Switches on the outside of an air cylinder sense a ring magnet that travels with the piston. Design what carries that magnet.

The magnet is bonded neodymium, 24 mm outside, 15 mm inside and 5 mm thick, and it chips if squeezed. It rides in a 25 mm bore, between the shoulder of a 12 mm rod and the flat face of a 24.8 mm piston. The rod ends in an M8 stud, 21 mm long from the shoulder. The piston screws onto it, needs at least 12 mm of thread, and is tightened hard against whatever lies between. Each piston pushes with 344 N. Nothing here may weaken the field or touch the bore. 1,200 a year.

The magnet must not carry the piston's clamp, so a hub inside it does. The hub stands 5.3 mm past the flange for a 5 mm magnet, which leaves 0.3 mm of play, and it is 14.7 mm across in the magnet's 15 mm hole.

The flange is 24 mm across and 3 mm thick. It covers the magnet's back and stays 0.5 mm off the bore. An 8.2 mm hole centres the piece on the M8 stud. In all it is 8.3 mm long, so 12.7 mm of stud is left for the piston.

Steel would lead the field away from the switches, so it is aluminium 6061-T6, turned from bar with hub and flange in one chucking, then tumbled. A moulded holder would creep under the tightened piston and let it work loose.

The model, in CadQuery:

```python
"""Magnet holder."""

import cadquery as cq

LEAD_IN = 0.5
HOLDER_T, HOLDER_BORE, MAGNET_D, MAGNET_BORE, MAGNET_T, MAGNET_PLAY = 3, 8.2, 24, 15, 5, 0.3

r, hub, end = MAGNET_D / 2, (MAGNET_BORE - MAGNET_PLAY) / 2, HOLDER_T + MAGNET_T + MAGNET_PLAY

result = (
    cq.Workplane("XY")
    .circle(r)
    .extrude(HOLDER_T)
    .faces("<Z")
    .chamfer(LEAD_IN)
    .union(cq.Workplane("XY").circle(hub).extrude(end).faces(">Z").chamfer(LEAD_IN))
    .cut(cq.Workplane("XY").circle(HOLDER_BORE / 2).extrude(end))
)
```
